Screwed into the top of a sliding hollow stem, this cap stops the stem from falling out of its sleeve and connects the vacuum tube's fitting. Heights are from the face that seats on the stem.

- Stem: 12.1 pilot down to -4, then M12 x 1 down to -19; O-ring of 12 x 1 in a recess under the seat; 6 mm air bore.
- Sleeve: its top lies level with the seat and has a 16.4 opening. The cap lands there with up to 200 N.
- Nuts with an 18.9 bore must pass over the cap.
- Fitting: taper R1/8, thread 7.5 long, from above.
- Tightening: 4 N m, by spanner.
- Vacuum to -70 kPa, indoors.
- 1,500 pieces a year.

The head has to land outside a 16.4 opening yet pass an 18.9 nut bore, so it is 18 across. Spanner flats at 16 cut into the landing ring and leave 29 mm², which bears 200 N at 7 MPa. That is low enough for aluminium 6061-T6, hard anodised against wear from repeated landings.

The fitting's port is a parallel Rp1/8, on which a taper thread seals. It is threaded 8 deep and drilled 8.6 to a depth of 10, so the drill runs 1.5 below the seat. If the M12 thread's relief began right there, only 1.0 mm of wall would be left. A plain neck 3.5 long moves the relief down to the 6 mm bore, where the wall is 2.3 mm. The neck also centres the O-ring.

The outside and M12 thread are turned from bar. The part is then turned round for the port, and the flats are milled.

CAD program (FreeCAD, mm):

```python
"""Stop cap. It bears on stem and sleeve at z = 0."""

import math
import FreeCAD as App
import Part
from FreeCAD import Vector

BREAK = 0.3  # edge break and lead-in
DEBURR = 0.1
PIPE_D = 9.728
RELIEF_W = 1.5
STEM_BORE = 6
CAP_D = 18
CAP_H = 8.5
CAP_FLATS = 16
CAP_THREAD_D = 12
CAP_THREAD_L = 17
CAP_RELIEF_D = 10.6
CAP_NECK = 3.5  # plain, so that the thread's relief lies below the port's hole
CAP_PORT_DEPTH, CAP_DRILL, CAP_DRILL_DEPTH = 8, 8.6, 10  # Rp1/8, minor diameter 8.57: the parallel port of ISO 7-1 that seals on a taper R1/8


def half_section(*corners):
    """The outline of a turned shape, from (diameter, z) corners."""
    points = [Vector(d / 2, 0, z) for d, z in corners]
    return Part.Face(Part.makePolygon(points + points[:1]))


def point_depth(d, to=0, angle=140):
    """How far a drill's point runs on, from its full diameter to a smaller one."""
    return (d - to) / 2 / math.tan(math.radians(angle / 2))


floor = CAP_H - CAP_DRILL_DEPTH
section = half_section(
    (STEM_BORE, -CAP_THREAD_L),
    (CAP_RELIEF_D, -CAP_THREAD_L),
    (CAP_THREAD_D, -CAP_THREAD_L + (CAP_THREAD_D - CAP_RELIEF_D) / 2),
    (CAP_THREAD_D, -CAP_NECK - RELIEF_W),
    (CAP_RELIEF_D, -CAP_NECK - RELIEF_W),
    (CAP_RELIEF_D, -CAP_NECK),
    (CAP_THREAD_D, -CAP_NECK),
    (CAP_THREAD_D, 0),
    (CAP_D - 2 * DEBURR, 0),
    (CAP_D, DEBURR),
    (CAP_D, CAP_H - BREAK),
    (CAP_D - 2 * BREAK, CAP_H),
    # Rp1/8
    (PIPE_D + 2 * BREAK, CAP_H),
    (PIPE_D, CAP_H - BREAK),
    (PIPE_D, CAP_H - CAP_PORT_DEPTH),
    (CAP_DRILL, CAP_H - CAP_PORT_DEPTH),
    (CAP_DRILL, floor),
    (STEM_BORE, floor - point_depth(CAP_DRILL, STEM_BORE)),
)
cap = section.revolve(Vector(0, 0, 0), Vector(0, 0, 1), 360)
flats = Part.makeBox(CAP_FLATS, 2 * CAP_D, CAP_THREAD_L + CAP_H, Vector(-CAP_FLATS / 2, -CAP_D, -CAP_THREAD_L))
cap = cap.common(flats)

result = cap
Part.show(result)
```
